Each finger of a powered hand is pulled shut by a lead screw in the palm. This part holds that drive and the finger's knuckle. Datum: the knuckle axis; x forward, z toward the palm.

- Screw axis at z −1. From the rear come two disc springs (10 mm), a thrust bearing (12 mm), the screw's collar (1.5 mm thick), a washer (1 mm thick), a bore circlip 12 × 1 and a 12 mm motor, its front at x −34.9.
- The bearing's seat must land on solid metal after 0.4 mm of spring travel.
- Nut: 10 mm wide, its pin at z 4.3, moving from x −12.0 to −21.9; it tips under load and needs guiding above and below.
- Knuckle pin 3.5 mm; finger hub 5.15 mm wide. Rod pin, 2.02 mm, pressed in at (2.8, −4.8).
- Finger's open stop at −10°; it is shut at 80°. Its crank, 7 mm long and at 64° when the finger is at 0°, ends in a boss of 2.6 mm radius, and a 16.2 mm link joins it to the nut's pin.
- Seat at z −8, M2 screws at x −13 and −20. Neighbours at 17 mm pitch, with a 2.6 mm rib between.
- Screw pull: 1,160 N; the finger's coupling rod then pulls the rod pin forward with 540 N.
- 600 a year.

The screw pulls the bearing forward and the finger pushes the knuckle pin back. Making bearing seat, nut guide and knuckle cheeks in one piece closes that force inside the part, so it doesn't pass through the frame's screws. It is milled from 7075.

The rear barrel is 14 mm wide, so it passes the ribs and keeps at least 0.9 mm of wall round the motor. The bearing's seat lands on a step between the 12 and 10.2 mm bores. Its 31 mm² see at most 37 MPa.

The nut runs in a window through both sides, 10.7 mm high, and its floor and roof take the tipping. The guide there is 10.6 mm wide. At the knuckle two cheeks of 2 mm stand 5.3 mm apart. The finger's pin takes the rod's 540 N as well as the screw's 1,160 N, and these 1,700 N press the cheeks with 121 MPa, about a quarter of 7075's yield strength.

The nose round the rod pin, 2.2 mm in radius, is also the stop for the straight finger. An M3 set screw holds the motor.

The model, in build123d:

```python
"""Drive housing. One seat for motor and thrust bearing, the wall, the nut's guide and the knuckle's two cheeks in one; their noses stop the straight finger."""

import math
from build123d import *

KNUCKLE_RANGE = (-10, 80)
DOWEL_HOLE = 2
SIDE_PLAY = 0.1
LEAD_IN = 0.3
INSIDE_R = 2.1
CHANNEL_W = 5.3
CHEEKS_W = 9.3
CHEEK_R = 3.6
KNUCKLE_PIN = 3.5
CRANK_R = 7
CRANK_ANGLE = 64
CRANK_BOSS = 2.6
LINK_L = 16.2
ROD_ROOT = (2.8, -4.8)
NOSE_R = 2.2
ROD_T = 2
SLOT_W = ROD_T + 2 * SIDE_PLAY
SCREW_Z = -1
CROSSHEAD_Z = 4.3
HOUSING_FLOOR, GUIDE_TOP, HOUSING_END, HOUSING_SCREWS = -8, 9.3, -42, (-13, -20)
BARREL_W, BARREL_Z, BARREL_STEP, MOTOR_SCREW_X = 14, (-9, 5.9), -33.5, -38.5
CHANNEL_FLOOR, CHANNEL_STEP, CHANNEL_R, ROD_SLOT_X = -4, (-1.6, -3.1), 1.3, 0.4
GUIDE_ROOF = 6.7
OVERRUN = 0.3
WALL_T = 1
SCREW_WAY = 3.3
GUIDE_W, GUIDE_FRONT, POST_LEAN = 10.6, -6, 1.7  # the guide is wider than the cheeks as far as this x, and the posts under its roof thicken upward
NUT_EAR = 2.2
NOTCH_IN = 0.4
NOTCH_TOP = -0.1
THRUST = (6, 12, 4.5, 1.3)
OVERLOAD_SPRING, OVERLOAD_BORE, OVERLOAD_GAP = (10, 5.2, 0.5, 0.75), 10.2, 0.4  # two in series let the bearing's seat down on its step at 350 N
COLLAR_T = 1.5
PUSH_WASHER, END_FLOAT = (11, 6.2, 1), 0.2  # outside, inside, thick; a spring in the finger takes up the screw's float
CIRCLIP_T = 1
CIRCLIP_GROOVE = (12.5, 1.1)
FINGER_MOTOR = (12, 31)


def polar(r, angle, about=(0, 0)):
    return about[0] + r * math.cos(math.radians(angle)), about[1] + r * math.sin(math.radians(angle))


def turned(point, angle):
    return polar(math.hypot(*point), math.degrees(math.atan2(point[1], point[0])) + angle)


def wrap(circles):
    """The face inside a band laid anticlockwise round circles (x, y, r); it passes inside those of negative r."""
    runs = []
    for (ax, ay, ar), (bx, by, br) in zip(circles, circles[1:] + circles[:1]):
        way = math.degrees(math.atan2(by - ay, bx - ax) - math.asin((br - ar) / math.hypot(bx - ax, by - ay)))
        runs.append((polar(ar, way - 90, (ax, ay)), polar(br, way - 90, (bx, by)), way))
    edges = []
    for (x, y, r), (_, end, way_in), (start, stop, way_out) in zip(circles, runs[-1:] + runs[:-1], runs):
        if r:
            swing = (way_out - way_in) % 360 if r > 0 else -((way_in - way_out) % 360)
            edges.append(Edge.make_three_point_arc(end, polar(r, way_in - 90 + swing / 2, (x, y)), start))
        edges.append(Edge.make_line(start, stop))
    return Face(Wire(edges))


def polygon(points):
    return Face(Wire.make_polygon(points))


def slab(face, width, y=0):
    """A side view (x, z) drawn out across y."""
    return Solid.extrude(Pos(0, y + width / 2, 0) * (Plane.XZ * face), (0, -width, 0))


CRANK = polar(CRANK_R, CRANK_ANGLE)


def crosshead_x(knuckle):
    x, z = turned(CRANK, knuckle)
    return x - math.sqrt(LINK_L ** 2 - (z - CROSSHEAD_Z) ** 2)


STROKE = [crosshead_x(a) for a in KNUCKLE_RANGE]
WALL_X = STROKE[1] - NUT_EAR
OVERLOAD_X = WALL_X - WALL_T
THRUST_X = OVERLOAD_X - 2 * OVERLOAD_SPRING[3]
COLLAR_X = (THRUST_X - THRUST[2] - COLLAR_T, THRUST_X - THRUST[2])
LANDING_X = THRUST_X + OVERLOAD_GAP
CIRCLIP_X = COLLAR_X[0] - END_FLOAT - PUSH_WASHER[2] - CIRCLIP_T


def along_x(x, y=0, z=0, way=1):
    return Plane((x, y, z), x_dir=(0, 1, 0), z_dir=(way, 0, 0))


def across(x, z, y=0, way=1):
    return Plane((x, y, z), x_dir=(1, 0, 0), z_dir=(0, way, 0))


def upright(x, y, z, way=1):
    return Plane((x, y, z), x_dir=(1, 0, 0), z_dir=(0, 0, way))


def bore(at, d, depth, rise=0):
    """A flat-bottomed hole below the plane, begun rise above it."""
    return Solid.make_cylinder(d / 2, depth + rise, at.offset(-depth))


def round_form(points):
    """The solid that a half section (r, z) sweeps round z."""
    return Solid.revolve(Plane.XZ * polygon(points), 360, Axis.Z)


def seat(at, d, depth):
    """A bore with a lead-in at its mouth."""
    return at * round_form([(0, -depth), (d / 2, -depth), (d / 2, -LEAD_IN), (d / 2 + LEAD_IN, 0), (0, 0)])


def pin_hole(x, z, d):
    return bore(across(x, z, 20), d, 40)


def housing_outline():
    low, high = BARREL_Z
    crank_way, room = polar(CRANK_R, CRANK_ANGLE + KNUCKLE_RANGE[1]), CRANK_BOSS + 0.25
    return wrap([(HOUSING_END, low, 0), (BARREL_STEP - 2.5, low + 1, 1), (BARREL_STEP, HOUSING_FLOOR - INSIDE_R, -INSIDE_R), (0.6, HOUSING_FLOOR + 2, 2), (*ROD_ROOT, NOSE_R),
                 (5.7, -1.5, -INSIDE_R), (0, 0, CHEEK_R), (*crank_way, -room), (crank_way[0] - room - 0.6 + POST_LEAN, GUIDE_TOP - 0.6, 0.6),
                 (OVERLOAD_X, GUIDE_TOP - 1, 1), (OVERLOAD_X - 4, high + INSIDE_R, -INSIDE_R), (HOUSING_END, high, 0)])


def crosshead_guide():
    """A window through both cheeks, whose floor and roof guide the nut and whose ends stop it; toward open the finger's own stops meet first.
    The nut's heel runs into a notch at the foot of the wall; the notch is deeper than the wall and opens into the springs' bore."""
    front, r = STROKE[0] + OVERRUN + NUT_EAR, CHANNEL_R
    return wrap([(WALL_X - NOTCH_IN, CHANNEL_FLOOR + r, r), (front, CHANNEL_FLOOR + r, r), (front + r, CHANNEL_FLOOR + 3 * r, -r), (front - r, GUIDE_ROOF - r, r),
                 (WALL_X + r, GUIDE_ROOF - r, r), (WALL_X - r, NOTCH_TOP, -r)])


def housing_pockets():
    """Floors, seen from above: the gap for the fork's hub and the link, and the channel for the nut's toe."""
    step_x, step_z = CHANNEL_STEP
    return [Pos((start + end) / 2, 0, floor) * RectangleRounded(end - start, CHANNEL_W, CHANNEL_R, mode=Mode.PRIVATE).face()
            for floor, start, end in ((step_z, WALL_X, 10), (CHANNEL_FLOOR, STROKE[0] - 2, step_x))]


pockets = housing_pockets()
with BuildPart() as housing:
    add(slab(housing_outline(), BARREL_W))
    with Locations([(x, side * (width / 2 + 2), 0) for x, width in ((WALL_X, GUIDE_W), (GUIDE_FRONT, CHEEKS_W)) for side in (1, -1)]):
        Box(40, 4, 30, align=(Align.MIN, Align.CENTER, Align.CENTER), mode=Mode.SUBTRACT)
    add(slab(crosshead_guide(), BARREL_W), mode=Mode.SUBTRACT)
    for floor in pockets:
        extrude(floor, 20, dir=(0, 0, 1), mode=Mode.SUBTRACT)
    with Locations((ROD_SLOT_X, 0, 0)):
        Box(10, SLOT_W, 20, align=(Align.MIN, Align.CENTER, Align.CENTER), mode=Mode.SUBTRACT)
    rear = along_x(HOUSING_END, 0, SCREW_Z, -1)
    add(seat(rear, FINGER_MOTOR[0], LANDING_X - HOUSING_END), mode=Mode.SUBTRACT)
    add([bore(rear, d, end - HOUSING_END) for d, end in ((OVERLOAD_BORE, OVERLOAD_X), (SCREW_WAY, WALL_X + 1))], mode=Mode.SUBTRACT)
    add(bore(along_x(CIRCLIP_X, 0, SCREW_Z, -1), *CIRCLIP_GROOVE), mode=Mode.SUBTRACT)
    add([pin_hole(0, 0, KNUCKLE_PIN), pin_hole(*ROD_ROOT, DOWEL_HOLE)], mode=Mode.SUBTRACT)
    add([bore(upright(x, 0, HOUSING_FLOOR, -1), 2, CHANNEL_FLOOR - HOUSING_FLOOR + 0.5) for x in HOUSING_SCREWS], mode=Mode.SUBTRACT)
    add(bore(upright(MOTOR_SCREW_X, 0, BARREL_Z[0], -1), 3, 4), mode=Mode.SUBTRACT)

result = housing.part
```
